One eyepiece of a binocular microscope has to be focused separately, for users whose eyes differ. This part carries that eyepiece and moves it along its axis when turned by the fingers. Heights are from the seating face of the flange that holds it.

- Flange: a tube about 30 mm across, 18 mm high, with M27 x 1 thread through it. Below its seating face the housing is open, 29 mm across and 15 mm deep.
- A nylon-tipped M3 set screw passes through the tube's wall at 14.5 mm. Its tip stands 12.5 mm from the axis and may serve as brake and stop.
- Eyepiece: a 23.15 mm spigot, 20 mm long, that drops in by hand. Its shoulder rests at 40 mm in the middle setting.
- Focal length 25 mm; at least 4 dioptres each way.
- It must not unscrew completely. Outside diameter at most 44 mm.
- 2,000 a year.

At f 25 mm one dioptre is 25² / 1000 = 0.625 mm, so 4 dioptres need 2.5 mm. I allow 3.2 mm each way, which is 5.1 dioptres and 3.2 turns of the thread.

The part is a sleeve turned from 6061, 41.2 mm long, with a 23.2 mm bore for the eyepiece. Its lower end has the M27 thread. Above that, a 25 mm neck runs past the set screw, whose nylon tip rubs on it and keeps the setting. Turned out, the thread's shoulder meets the screw after 3.2 mm, so the sleeve cannot come off. Turned in, the grip's foot meets the flange's tube after the same distance; the sleeve's lower end then stands 4.4 mm below the seating face, in the open housing. At least 6.6 mm of thread stays engaged.

The neck's wall is only 0.9 mm, the price of fitting a standard eyepiece inside this thread. It carries just the eyepiece and finger torque.

The grip widens to 36 mm, with 60 flutes 0.3 mm deep.

CAD program (CadQuery, mm):

```python
"""Dioptre ring.

Z = 0 is its top, where the eyepiece's shoulder rests: 40 mm above the
flange's seating face in the middle setting.
"""

import cadquery as cq

DIOPTRE_GRIP = (60, 36.9, 1.5)
EYE_BORE = 23.2
EYE_SEAT = 40
LEFT_TUBE = 18
DIOPTRE_TRAVEL = 3.2
DIOPTRE_NECK = 25
DIOPTRE_STOP_Z = 14.5
DIOPTRE_THREAD_Z = DIOPTRE_STOP_Z - 1.5 - DIOPTRE_TRAVEL - EYE_SEAT


def turned(*profile):
    """Revolves a closed outline of (diameter, height) about Z."""
    points = [(d / 2, z) for d, z in profile]
    return cq.Workplane("XZ").polyline(points).close().revolve(360, (0, 0, 0), (0, 1, 0))


def flutes(count, d, width, z0, z1):
    return (
        cq.Workplane("XY", origin=(0, 0, z0))
        .polarArray(d / 2, 180 / count, 360, count)
        .circle(width / 2)
        .extrude(z1 - z0)
    )


foot, z = LEFT_TUBE + DIOPTRE_TRAVEL - EYE_SEAT, DIOPTRE_THREAD_Z
ring = turned(
    (EYE_BORE, z - 11), (25.6, z - 11), (27, z - 10.3), (27, z),
    (DIOPTRE_NECK, z), (DIOPTRE_NECK, foot), (32, foot), (34, -9),
    (36, -8), (36, -1), (34, 0), (EYE_BORE, 0),
)
pin_hole = cq.Workplane("XZ", origin=(0, -18, -5)).circle(2 / 2).extrude(-2.5)

result = ring.cut(flutes(*DIOPTRE_GRIP, -9, 0)).cut(pin_hole)
```
